A drone's battery, camera and payload, about 5 kg, hang on two round rails under the hub. Four hangers connect the rails to the hub. Zero is on the rail's axis; x is across it and z is up.

- Fixes under the hub's lower plate at z = 103.5 mm, with two M3 screws from above at x = ±8 mm.
- Holds a drawn 12 mm rail, up to 0.1 mm oversize. The rail slides through five bores in a row at assembly and must not rattle or creep afterwards.
- A sheet brace, which takes the fore and aft loads, lies against the hanger at x = 12 mm, with M3 screws at z = 9 and 91 mm.
- A tray passes underneath at z = -9 mm.
- Sideways load is 12 N at the rail, for each hanger.
- Outdoors; 80 a year, and every gram flies.

With the brace taking loads along the rail, the hanger can be thin that way and wide across it. I mill it from 6 mm thick 6061-T6, 24 mm wide. Sideways, 12 N at 103.5 mm is 1.2 N m, which the two top screws, 16 mm apart, take as a pull of about 78 N.

The middle does little work, so a slot of 77.5 x 14 mm goes through it and saves 17 g. It leaves two 5 mm legs.

The bore is 12.2 mm with chamfered mouths, so an oversize rail still slides through all five. An M3 set screw from the brace's side then takes up the play. The end stops 8.5 mm below the axis, 0.5 mm above the tray, with 2.4 mm of metal under the bore.

The top threads are 9 mm deep and the brace threads 7 mm. Both brace threads lie beyond the ends of the slot, where there is metal for them.

The model, in FreeCAD:

```python
"""Rail hanger."""

import FreeCAD as App
import Part
from FreeCAD import Vector

LEAD_IN = 0.5
ARM_Z = 928
PLATE_T = 1.5
HUB_GAP = 32
HUB_BOTTOM = ARM_Z - HUB_GAP / 2 - PLATE_T
RAIL_D = 12
RAIL_Z = 807
RAIL_BORE = RAIL_D + 0.2  # drawn tube slides through five in a row; the set screw takes up the play
HANGER_W = 24
HANGER_T = 6
HANGER_PITCH = 16
HANGER_EYE = 8.5
BRACE_Z = (9, 91)

X = Vector(1, 0, 0)
Y = Vector(0, 1, 0)
Z = Vector(0, 0, 1)

height = HUB_BOTTOM - RAIL_Z
front = -HANGER_T / 2

hanger = Part.makeBox(HANGER_W, HANGER_T, height + HANGER_EYE, Vector(-HANGER_W / 2, front, -HANGER_EYE))
corners = [
    e for e in hanger.Edges
    if abs(e.CenterOfMass.z + HANGER_EYE) < 1e-6 and abs(e.Length - HANGER_T) < 1e-6
]
hanger = hanger.makeFillet(4, corners)

slot_r = (HANGER_W - 10) / 2
slot_mid = height / 2 - 1
slot_half = (height - 26) / 2
low = slot_mid - slot_half + slot_r
high = slot_mid + slot_half - slot_r
a = Vector(-slot_r, front, low)
b = Vector(slot_r, front, low)
c = Vector(slot_r, front, high)
d = Vector(-slot_r, front, high)
slot = Part.Wire([
    Part.Arc(a, Vector(0, front, low - slot_r), b).toShape(),
    Part.LineSegment(b, c).toShape(),
    Part.Arc(c, Vector(0, front, high + slot_r), d).toShape(),
    Part.LineSegment(d, a).toShape(),
])
hanger = hanger.cut(Part.Face(slot).extrude(Y * HANGER_T))
hanger = hanger.cut(Part.makeCylinder(RAIL_BORE / 2, HANGER_T, Vector(0, front, 0), Y))
hanger = hanger.makeChamfer(LEAD_IN, [e for e in hanger.Edges if e.isClosed()])

holes = [
    Part.makeCylinder(1.5, 9, Vector(s * HANGER_PITCH / 2, 0, height), -Z)  # M3
    for s in (-1, 1)
]
holes += [Part.makeCylinder(1.5, 7, Vector(HANGER_W / 2, 0, z), -X) for z in BRACE_Z]  # M3
holes.append(Part.makeCylinder(1.5, HANGER_W, Vector(0, 0, 0), X))  # M3 set screw

result = hanger.cut(holes)
Part.show(result)
```
